- Job: drive a raw potato through a crossed grid of blades and clear the strips out of it. Made 4,000 times a year.
- Datum: centre of the carriage's flat front face. The grid is a square standing on its corner.
- Blades: eight each way, 0.7 mm thick, pitch 9.525 mm, centred on the datum. At the end of the stroke their edges are 10.2 mm ahead of the face. Their backs are 22.2 mm ahead, but 19.2 mm in the outermost cells. A worn stop can add 1 mm of travel.
- Trough walls run 42.4 mm from the axis, parallel to the grid's lower sides.
- The open lever lies 48 mm below the axis.
- Carriage: two M4 thumb screws, 33.7 mm left and right, reaching 5.5 mm past the face. Two 5 mm holes, 6.5 mm deep, lie on the vertical centreline, 33.7 mm above and 6.7 mm below.
- Thrust 420 N, rarely 1,500 N.
- Removed by hand and brushed daily.

So many fingers on one plate call for injection moulding, with the fingers along the draw. Polypropylene is light, safe with food and unharmed by washing.

The plate is 78.5 mm square, corner down, and cut off 46 mm below the axis to pass over the open lever. Its front is at 8 mm, 2.2 mm short of the edges, so a worn stop still leaves 1.2 mm.

The inner fingers are solid, 5.5 mm square and 14.5 mm long, ending 0.3 mm beyond the blades' backs. The outer row's are 11.5 mm long. They pass the narrow blade ends beside them by 0.3 mm, but stop 2.7 mm short of the outermost blades' backs, so clearing short pieces there needs a test. Those fingers are 7 mm wide, which leaves 0.9 mm to each blade. The four corner cells have none. The cut 46 mm below the axis also runs through the two fingers beside the bottom corner cell and leaves less than half of each, so the test must cover their cells too.

Two brass M4 inserts are moulded in for the thumb screws. Two 4.8 mm pegs locate the block, and their unequal distances from the centre let it fit one way up only.

The back has four wide pockets, 5 mm deep, which thin the plate to 3 mm and stay open to a brush. The rare 1,500 N load needs a test on first mouldings.

CAD program (FreeCAD, mm):

```python
"""Push block."""

import FreeCAD as App
import Part
from FreeCAD import Vector
from math import radians, sqrt, tan

PLATE_A, PLATE_R = 78.5, 5
BLOCK_KEEL = 46
PITCH, BLADES = 9.525, 8
LINES = [(i - (BLADES - 1) / 2) * PITCH for i in range(BLADES)]
BLOCK_T, RIM_L, FINGER_GAP = 8, 11.5, 2.5
BLOCK_WALL, RIB_W = 3, 2.5  # its back has four wide, shallow pockets that a brush reaches
FINGER_A, FINGER_L = 5.5, 14.5  # the fingers inside the outer row are solid, and reach past the blades' backs
THUMB_Y = LINES[-2] * sqrt(2)
INSERT_AF, INSERT_L = 7, 6
PEGS, PEG_D, PEG_L, PEG_PLAY = [(0, -LINES[BLADES // 2] * sqrt(2)), (0, THUMB_Y)], 5, 6, 0.2  # they set the block on the carriage, one way up only
THUMBS = [(-THUMB_Y, 0), (THUMB_Y, 0)]

ORIGIN, X_AXIS, Z_AXIS = Vector(0, 0, 0), Vector(1, 0, 0), Vector(0, 0, 1)


def tapered_block(length, width, height, taper):
    """A block centred on the z axis; a positive taper narrows it upwards."""
    x, y = length / 2, width / 2
    d = height * tan(radians(taper))
    wedge = Part.makeWedge(-x, 0, -y, d - y, d - x, x, height, y, y - d, x - d)
    return wedge.rotated(ORIGIN, X_AXIS, 90)


def push_plate(keel, height, taper, inset=0):
    """The corner-down square of carriage and push block."""
    a = PLATE_A / 2 - inset
    r = PLATE_R - inset
    c = a - r  # the centres of the round corners
    d = height * tan(radians(taper))
    profile = Part.makePolygon([
        Vector(-a, -c, 0),
        Vector(a, -c, 0),
        Vector(a - d, -c, height),
        Vector(d - a, -c, height),
        Vector(-a, -c, 0),
    ])
    beam = Part.Face(profile).extrude(Vector(0, 2 * c, 0))
    corner = Part.makeCone(r, r - d, height, Vector(c, c, 0), Z_AXIS, 90)
    parts = [beam.rotated(ORIGIN, Z_AXIS, 90)]
    parts += [corner.rotated(ORIGIN, Z_AXIS, angle) for angle in (0, 90, 180, 270)]
    square = beam.multiFuse(parts).removeSplitter().rotated(ORIGIN, Z_AXIS, 45)

    above_keel = tapered_block(2 * PLATE_A, 2 * PLATE_A, height, taper)
    return square.common(above_keel.translated(Vector(0, PLATE_A + inset - keel, 0)))


def block_body():
    """The push block without its inserts; z = 0 lies on the carriage."""
    inside = LINES[-1] + FINGER_GAP / 2
    gaps = [(i - (BLADES - 2) / 2) * PITCH for i in range(BLADES - 1)]
    rim_finger = tapered_block(PLATE_A / 2 - inside, PITCH - FINGER_GAP, RIM_L, 1)
    row = [  # the outer row, without the four corners
        rim_finger.translated(Vector((PLATE_A / 2 + inside) / 2, y, BLOCK_T))
        for y in gaps
    ]
    finger = tapered_block(FINGER_A, FINGER_A, FINGER_L, 1)
    fingers = [
        finger.translated(Vector(x, y, BLOCK_T)).rotated(ORIGIN, Z_AXIS, 45)
        for x in gaps
        for y in gaps
    ]
    for angle in (45, 135, 225, 315):
        fingers += [f.rotated(ORIGIN, Z_AXIS, angle) for f in row]

    envelope = push_plate(BLOCK_KEEL, BLOCK_T + FINGER_L, 0.75)
    slab = Part.makeBox(2 * PLATE_A, 2 * PLATE_A, BLOCK_T, Vector(-PLATE_A, -PLATE_A, 0))
    block = envelope.common(slab.multiFuse(fingers))

    depth = BLOCK_T - BLOCK_WALL
    d = depth * tan(radians(3))
    islands = [
        tapered_block(2 * PLATE_A, RIB_W, depth, -3),
        tapered_block(RIB_W, 2 * PLATE_A, depth, -3),
    ]
    for x, y in THUMBS:
        islands.append(Part.makeCone(INSERT_AF, INSERT_AF + d, depth, Vector(x, y, 0)))
    r = PEG_D / 2 + 0.2
    for x, y in PEGS:
        # turned so that the seam of the cone lies inside the rib
        island = Part.makeCone(r, r + d, depth).rotated(ORIGIN, Z_AXIS, 90)
        islands.append(island.translated(Vector(x, y, 0)))
    pockets = push_plate(BLOCK_KEEL, depth, 3, RIB_W).cut(islands)
    block = block.cut(pockets)

    r = (PEG_D - PEG_PLAY) / 2
    peg = Part.makeCone(r - PEG_L * tan(radians(0.75)), r, PEG_L, Vector(0, 0, -PEG_L))
    tip = [e for e in peg.Edges if e.BoundBox.ZMax < -PEG_L / 2]
    peg = peg.makeChamfer(0.6, tip)
    pegs = [peg.translated(Vector(x, y, 0)) for x, y in PEGS]
    return block.multiFuse(pegs).removeSplitter()


def make_ring(bore, outside, thickness):
    return Part.makeCylinder(outside / 2, thickness).cut(Part.makeCylinder(bore / 2, thickness))


def insert_body():
    """The plastic keys on the hexagon, and flows into the waist."""
    ring = make_ring(INSERT_AF - 1.4, 2 * INSERT_AF, INSERT_L / 3)
    r = INSERT_AF / sqrt(3)
    h = INSERT_AF / 2
    hexagon = Part.makePolygon([
        Vector(r, 0, 0),
        Vector(r / 2, h, 0),
        Vector(-r / 2, h, 0),
        Vector(-r, 0, 0),
        Vector(-r / 2, -h, 0),
        Vector(r / 2, -h, 0),
        Vector(r, 0, 0),
    ])
    body = Part.Face(hexagon).extrude(Vector(0, 0, INSERT_L))
    return body.cut(ring.translated(Vector(0, 0, INSERT_L / 3)))


result = block_body()
for x, y in THUMBS:
    result = result.cut(insert_body().translated(Vector(x, y, 0)))

Part.show(result)
```
